Please design the piece that keeps a floating six-way plug on its plastic ledge. Datum: the plug's middle, on the plane of the ledge's top.

The plug is 4.6 (x) by 6.6 (y), with a key rib 2 wide and 1.1 high on its +x side, and must be free to move 0.5 each way. Its shoulders are 9.2 long in y, with their tops 0.2 below the datum plane. The ledge ends at x -2.8. It offers a 1.8 pilot hole for a 2.2 screw at (-5.8, 0.4) and a pip, 1.6 wide and 1 high, at (-6.7, -4.4). The plastic fork round the plug reaches x 2.3 and y 5.1. A neighbouring handle passes at y 12, and at y 4 where x is below -9.6.

Mating pushes the plug down into the fork, not against this part. Unplugging pulls it up with about 2 N, or 10 N if it binds. Hands brush past it at every swap. 300,000 a year.

A thin plate over the plug's shoulders is enough, if it is stiff and has no sharp corners. I stamp it from 0.6 mm stainless 430, which needs no coating, and bend it at 0.6 inside radius.

The shelf lies on the ledge and overhangs it to cover the plug. Its opening follows the plug and key rib with 0.5 all round. That leaves 0.8 of each shoulder covered when the plug is centred, and 0.3 when it has floated fully to one end.

A 2.3 hole takes the screw and a 1.7 hole the pip, which stops the bracket from turning. Two flanges fold down, 9 deep at the end and 7 at the side. They stiffen the overhang and shield the plug. The side flange clears the fork by 0.3 and has a window of 8 by 2.8. A relief of 1.8 square at the corner keeps the two bends apart, and the flanges' free corners are rounded. The shelf's own free corner, at (-9, -6.2), is rounded to a radius of 1, because a hand could catch on a square one.

CAD program (CadQuery, mm):

```python
"""Plug bracket. The brief's datum lies at x 44.2, y 25.4, z 28.7 here; the axes run the same way."""

import cadquery as cq

LEDGE_Z = 28.7
PLUG_X = 44.2
PLUG_Y = 25.4
PLUG_W = 4.6
PLUG_L = 6.6
KEY_W = 2
KEY_H = 1.1
PLUG_FLOAT = 0.5
BRACKET_T, BRACKET_X, BRACKET_Y = 0.6, (35.2, 50.4), (19.2, 31.4)
END_DROP, END_R, SIDE_DROP, SIDE_R, CORNER_RELIEF = 9, 4, 7, 1, 1.8
SIDE_WINDOW = (42.5, 4, 8, 2.8)  # x, depth under the shelf, length, height
SHELF_R = 1  # the shelf's free corner, which hands brush past
SCREW_AT = (38.4, 25.8)
SCREW_HOLE = 2.3
PIP_AT = (37.5, 21)
PIP_HOLE = 1.7
SHELF_Z = LEDGE_Z + BRACKET_T


def side_plane(y):
    """Sketches in x, z at this y; it extrudes toward -y."""
    return cq.Workplane("XZ", origin=(0, y, 0))


def angle_section(plane, corner, legs, thickness, radius):
    """The section of one square bend: its outer corner, and the signed lengths of its legs along u and v."""
    (u, v), (du, dv) = corner, legs
    tu, tv = (thickness if d > 0 else -thickness for d in legs)
    bend = radius + thickness
    bu, bv = (bend if d > 0 else -bend for d in legs)
    return (
        plane.moveTo(u + du, v)
        .lineTo(u + bu, v)
        .tangentArcPoint((u, v + bv), relative=False)
        .lineTo(u, v + dv)
        .lineTo(u + tu, v + dv)
        .lineTo(u + tu, v + bv)
        .tangentArcPoint((u + bu, v + tv), relative=False)
        .lineTo(u + du, v + tv)
        .close()
    )


def plug_section(more=0):
    """Corners of the plug's outline with its key rib, about its middle."""
    x, y, key = PLUG_W / 2 + more, PLUG_L / 2 + more, KEY_W / 2 + more
    return [(-x, -y), (x, -y), (x, -key), (x + KEY_H, -key), (x + KEY_H, key), (x, key), (x, y), (-x, y)]


(x0, x1), (y0, y1), t = BRACKET_X, BRACKET_Y, BRACKET_T
end = (
    angle_section(side_plane(y1 - CORNER_RELIEF), (x1, SHELF_Z), (x0 - x1, -END_DROP), t, t)
    .extrude(y1 - y0 - CORNER_RELIEF)
    .edges("|X and <Z")
    .fillet(END_R)
    .edges("|Z and <X and <Y")
    .fillet(SHELF_R)
)
side = (
    angle_section(cq.Workplane("YZ", origin=(x0, 0, 0)), (y1, SHELF_Z), (-4, -SIDE_DROP), t, t)
    .extrude(x1 - x0 - CORNER_RELIEF)
    .edges("|Y and <Z")
    .fillet(SIDE_R)
)
window = (
    side_plane(y1)
    .center(SIDE_WINDOW[0], SHELF_Z - SIDE_WINDOW[1])
    .rect(*SIDE_WINDOW[2:])
    .extrude(t)
    .edges("|Y")
    .fillet(t)
)
plug_hole = (
    cq.Workplane("XY", origin=(PLUG_X, PLUG_Y, SHELF_Z))
    .polyline(plug_section(PLUG_FLOAT))
    .close()
    .extrude(-t)
)
bracket = end.union(side).cut(window).cut(plug_hole)
for place, d in ((SCREW_AT, SCREW_HOLE), (PIP_AT, PIP_HOLE)):
    bracket = bracket.cut(cq.Workplane("XY", origin=(*place, SHELF_Z)).circle(d / 2).extrude(-t))

result = bracket
```
